- Keeps two lift chains in their sheaves if they go slack, for instance when a lowered fork catches on a rack.
- Datum: top face of the crosshead between the sheaves, at its centre. The face is 70 across, with two M8 threads 44 apart, in line with the sheaves' axle.
- Chains run over the sheaves at 92 on each side. Each is 20 wide and 12 thick, and its top is 3 below the datum face.
- Sheaves reach from 70 to 114 on each side. Their grooves are 9 deep.
- Passing parts: carriage brackets at 137 on each side, and an upright oil pipe, 12 across, centred 30 ahead of the axle and 56 to one side.
- It goes on after the chains are laid. No steady load.
- Needed: 120 a year.

A chain has to climb 9 mm to leave its groove. The crosshead's top is 3 above the chains, so a flat plate on it stops them long before that. No bends or spacers are needed.

I cut it by laser from 6 mm S355 and paint it. It is 228 long, level with the sheaves' outer faces, so it covers the full width of both chains and stays 23 clear of the brackets at each end. It is 36 wide, which keeps it 6 from the oil pipe.

The ends overhang the crosshead by 79. At 6 mm they are stiff enough to hold the gap under their own weight and a light knock. The holes are 9 for the M8 screws, and R8 corners leave nothing sharp where a fitter reaches in.

The part in CadQuery (millimetres):

```python
"""Chain keeper."""

import cadquery as cq

CLEAR = {3: 3.4, 4: 4.5, 5: 5.5, 6: 6.6, 8: 9, 10: 11, 12: 13.5, 16: 17.5}  # screw clearance holes, ISO 273
CHAIN_Y = 92
KEEPER = (36, 6)
KEEPER_HOLES = 44
SHEAVE_Y = (CHAIN_Y - 22, CHAIN_Y + 22)


def about(size, centre=0):
    return centre - size / 2, centre + size / 2


KEEPER_SCREWS = [(0, y) for y in about(KEEPER_HOLES)]

keeper = (
    cq.Workplane("XY")
    .box(KEEPER[0], 2 * SHEAVE_Y[1], KEEPER[1], centered=(True, True, False))
    .edges("|Z")
    .fillet(8)
    .faces(">Z")
    .workplane(origin=(0, 0, 0))
    .pushPoints(KEEPER_SCREWS)
    .hole(CLEAR[8])
)

result = keeper
```
